A servo motor lies crosswise in the root of a robot's wrist fork and comes out through an opening in the side. This part closes that opening.

- Opening: 176 mm high, in a milled flat face 210 high. Distances along the arm are from the wrist axis: the opening ends at 536 and the face at 552, and a 22 mm wide rib crosses the opening at 275.
- A second cover closes the part in front of the rib and ends at 274.5. It stays on when the motor is changed.
- Threads: M6 at 292, 415 and 525, each 96 above and below the middle.
- The motor's end stands 10 mm behind the face.
- Must keep out oil mist; sealant is allowed.
- 1,500 a year.

The motor has to come out without disturbing its neighbour, so this cover stops on the shared rib. It starts at 275.5, which leaves a 1 mm seam and about 10 mm of rib to seal on.

Everything it touches lies in one plane, so a flat 3 mm plate of mild steel will do, laser-cut and tumbled. A raised or cast cover would gain nothing, as the motor already clears the face by 10 mm. The plate ends at 548, 4 short of the fork's edge, and is 210 high to match the face.

Six 6.6 mm holes, at most 123 apart along the long edges, press it onto a bead of sealant. The two corners at the seam are rounded to only 3 mm, to keep the joint closed; the outer ones have 10.

The part in CadQuery (millimetres):

```python
"""Motor cover."""

import cadquery as cq

CLEAR = {4: 4.5, 5: 5.5, 6: 6.6, 8: 9, 10: 11, 12: 13.5, 16: 17.5, 20: 22}
SHEET = 3  # covers and brackets
FORK_HALF = 105
LEFT_SEAM, LEFT_END, SEAM_GAP = 275, 548, 1  # the two flat covers on the left
MOTOR_COVER_SCREWS = [(y, side * 96) for y in (LEFT_SEAM + 17, 415, 525) for side in (-1, 1)]

seam = LEFT_SEAM + SEAM_GAP / 2

result = (
    cq.Workplane("XY", origin=(seam, 0, 0))
    .box(LEFT_END - seam, 2 * FORK_HALF, SHEET, centered=(False, True, False))
    .edges("|Z and <X")
    .fillet(3)
    .edges("|Z and >X")
    .fillet(10)
    .faces(">Z")
    .workplane(origin=(0, 0, 0))
    .pushPoints(MOTOR_COVER_SCREWS)
    .hole(CLEAR[6])
)
```
